The microphone's capsule, about 27 g, must float in its zinc body so that knocks from the drum rim stay out above about 120 Hz. Datum is a ledge in the body, with a 29.2 mm opening; distances run rearward unless stated.

In front of the ledge the bore is 32 mm. A slip washer with a 25.8 mm bore, pressed by a lock ring, ends up 2.5 mm ahead of the ledge. Behind it the body's bore narrows to 27.2 mm at 21 mm. The capsule's tail is a tube, 20 mm across at the ledge and 19.6 mm at its end, 19.5 mm back. A 20 mm terminal board is screwed to the capsule with its face at 21.5 mm. The air inside the tube must be sealed there, with the middle 15 mm left open for wires. The capsule goes in from the front. 20,000 a year.

To isolate above 120 Hz the mount should resonate well below 120/√2 = 85 Hz. I aim for 70 Hz: 0.027 × (2π × 70)² is about 5 N/mm, with a sag of only 0.05 mm.

That calls for thin sections in soft material, here polyurethane of 55 Shore A. In front, a 0.6 mm web spans the 2.8 mm between a clamped flange and a sleeve on the capsule's tube. One web alone would let the tail nod, so a 0.8 mm fin behind bears in the body's bore. It is 27.4 mm across, a light press in 27.2 mm.

The flange is 2.8 mm thick and gets squeezed to 2.5. At the rear a lip, 2.3 mm thick with a 15 mm bore, is squeezed to 2.0 between tube and board, and seals the air. The sleeve's wall is 1.2 mm.

It is moulded in one piece between two split halves, on a core that draws out forward. Every step inside opens forward, so nothing has to stretch off it.

The model, in CadQuery:

```python
"""Shock mount. The capsule floats on a thin web in front and a fin behind, which bears in the body's bore. The lock ring squeezes the flange, and the board the lip, which shuts the air chamber. Z runs forward from the body's mouth, which lies 12.5 ahead of the ledge."""

import cadquery as cq

BODY_L = 45.5
LEDGE = 12.5
ROOM_R = 14.6
ROOM_END_R = 13
SKIRT_R = 9.8
SKIRT_END = -32
MOUNT_LIP, MOUNT_LIP_R, MOUNT_SLEEVE, MOUNT_WEB, MOUNT_FIN, SQUEEZE = 2, 7.5, 1.2, 0.6, 0.8, 0.3
FLANGE_R = 15.9
FLANGE_BORE_R = 14
FLANGE_FITTED = 2.5
BOARD_AT = SKIRT_END - MOUNT_LIP
SLIP_AT = FLANGE_FITTED - LEDGE


def outline(*corners):
    """A sketch through corners (x, y) or (x, y, radius)."""
    points = [c[:2] for c in corners]
    sketch = cq.Sketch().polygon([*points, points[0]])
    for x, y, radius in (c for c in corners if len(c) > 2):
        sketch = sketch.vertices(cq.selectors.NearestToPointSelector((x, y, 0))).fillet(radius).reset()
    return sketch


def mount_inside():
    """The mount's front and bore, from the flange to the lip."""
    front, web = SLIP_AT + SQUEEZE, MOUNT_WEB - LEDGE
    return [(FLANGE_BORE_R + 0.05, front), (FLANGE_BORE_R, web, 0.4), (SKIRT_R + MOUNT_SLEEVE + 0.2, web, 0.4), (SKIRT_R + MOUNT_SLEEVE + 0.15, front), (SKIRT_R + 0.2, front),
            (SKIRT_R - 0.05, SKIRT_END + SQUEEZE), (MOUNT_LIP_R, SKIRT_END + SQUEEZE), (MOUNT_LIP_R, BOARD_AT)]


sleeve_r, fin = SKIRT_R + MOUNT_SLEEVE, BOARD_AT + MOUNT_FIN
fin_r = ROOM_END_R + (ROOM_R - ROOM_END_R) * (BODY_L + fin) / (BODY_L - LEDGE) + 0.1
profile = outline(*mount_inside(), (fin_r, BOARD_AT, 0.3), (fin_r, fin, 0.3), (sleeve_r, fin, 0.4), (sleeve_r + 0.2, -LEDGE, 0.4), (FLANGE_R, -LEDGE), (FLANGE_R, SLIP_AT + SQUEEZE))
mount = cq.Workplane("XZ").placeSketch(profile).revolve(360, (0, 0, 0), (0, 1, 0))

result = mount
```
